- Root of a robot hand's thumb. It swings across the palm by 85° and carries the motor that bends the thumb's tip.
- Datum: the swing axis is z, with z = 0 in the middle of a gap in the palm 26.9 mm high.
- From below, a servo turns it by a steel blade 12 × 3 mm, between z = −13 and −6, with up to 0.5 N m. From above, a fixed 3 mm pin reaches down to z = 9.
- The thumb droops by 20°. The tip, 15 mm wide, hinges on a 3 mm pin 57 mm down that slope from the datum, so 53.6 mm from the axis and at z = −19.5.
- The tip's drive is 11 mm square. It lies from 16 to 50 mm behind that hinge, 6 mm above its line, and its lead leaves toward the palm across the swing axis.
- The lever on the tip has a 2 mm pin that is pressed in after the drive is linked.
- One shape should serve left and right hands. 600 a year.

The part needs a deep square pocket, a fork, a blade slot and a lead's channel, on axes 20° apart. A mould would need several slides, so it is sintered in PA12.

The hub is 18 mm across and 26 mm high. Its slot is 0.2 mm larger than the blade all round, which leaves room for epoxy. A 3.2 mm hole on top runs on the palm's pin, so the servo's shaft doesn't carry the thumb alone.

The body is 21 mm wide. The fork's slot takes 15.6 mm of that for the tip, and a cheek of 2.7 mm remains on each side. The drive's pocket is 11.4 mm square, again with 0.2 mm all round for the bond.

A second 3 mm hole crosses the cheeks beside the hinge. With the tip bent by 25° it lines up with the lever, and the 2 mm pin is pressed in through it.

Everything is symmetrical about the middle plane, so both hands take the same piece.

CAD program (CadQuery, mm):

```python
"""Thumb base. Swings about z on the steel blade of its drive's output, which is bedded in its slot with epoxy, and holds the thumb's own drive."""

import cadquery as cq

FINGER_WIDE = 15
DRIVE_X = 6
DRIVE_SIDE, DRIVE_FROM, DRIVE_TO = 11, 16, 50  # the tip drive's case: its side, and its two ends behind the hinge
THUMB_DROOP = 20
THUMB_BASE = 57
PRINTED = 0.2

# the thumb's knuckle, from the swing axis
THUMB_PLACE = cq.Location((0, 0, 0), (1, 0, 0), THUMB_DROOP) * cq.Location(
    cq.Plane(origin=(0, -THUMB_BASE, 0), xDir=(0, 0, 1), normal=(0, 1, 0))
)


def phalanx(corners, wide):
    """An outline through corners (x, z, radius), extruded along y and rounded all over."""
    piece = (
        cq.Workplane("XZ", origin=(0, wide / 2, 0))
        .polyline([(x, z) for x, z, _ in corners])
        .close()
        .extrude(wide)
    )
    for x, z, radius in corners:
        piece = piece.edges(cq.selectors.NearestToPointSelector((x, 0, z))).fillet(radius)
    return piece.faces("|Y").edges().fillet(3.5)


thumb = phalanx([(-9, -9, 8), (14, -9, 10), (14, THUMB_BASE - 2, 4), (-4, THUMB_BASE - 2, 4), (-11, 26, 30)], 21)

side = DRIVE_SIDE + 2 * PRINTED
knuckle = (
    cq.Workplane("XY", origin=(0, 0, -20))
    .rect(40, FINGER_WIDE + 0.6)
    .extrude(20 + DRIVE_FROM - 3)
    .union(cq.Workplane("XZ").pushPoints([(0, 0), (7.7, 2.4)]).circle(1.5).extrude(50, both=True))
    .union(cq.Workplane("XY").center(DRIVE_X, 0).rect(side, side).extrude(DRIVE_TO))
)

lead = (
    cq.Workplane("XY", origin=(0, 0, -1))
    .polyline([(-3, -11), (3, -11), (3, -4), (12, 6), (12, 12), (-12, 12), (-12, 6), (-3, -4)])
    .close()
    .extrude(9)
)

swing_blade = (
    cq.Workplane("XY", origin=(0, 0, -13))
    .rect(12 + 2 * PRINTED, 3 + 2 * PRINTED)
    .extrude(7)
    .edges("|Z")
    .fillet(0.5 + PRINTED)
)

result = (
    cq.Workplane(obj=thumb.val().moved(THUMB_PLACE))
    .union(cq.Workplane("XY", origin=(0, 0, -13)).circle(9).extrude(26))
    .cut(cq.Workplane("XY", origin=(0, 0, 13)).circle(40).extrude(27))
    .cut(cq.Workplane(obj=knuckle.val().moved(THUMB_PLACE)))
    .cut(lead)  # the lead's way
    .cut(swing_blade)
    .cut(cq.Workplane("XY", origin=(0, 0, 8)).circle(1.6).extrude(5))
)
```
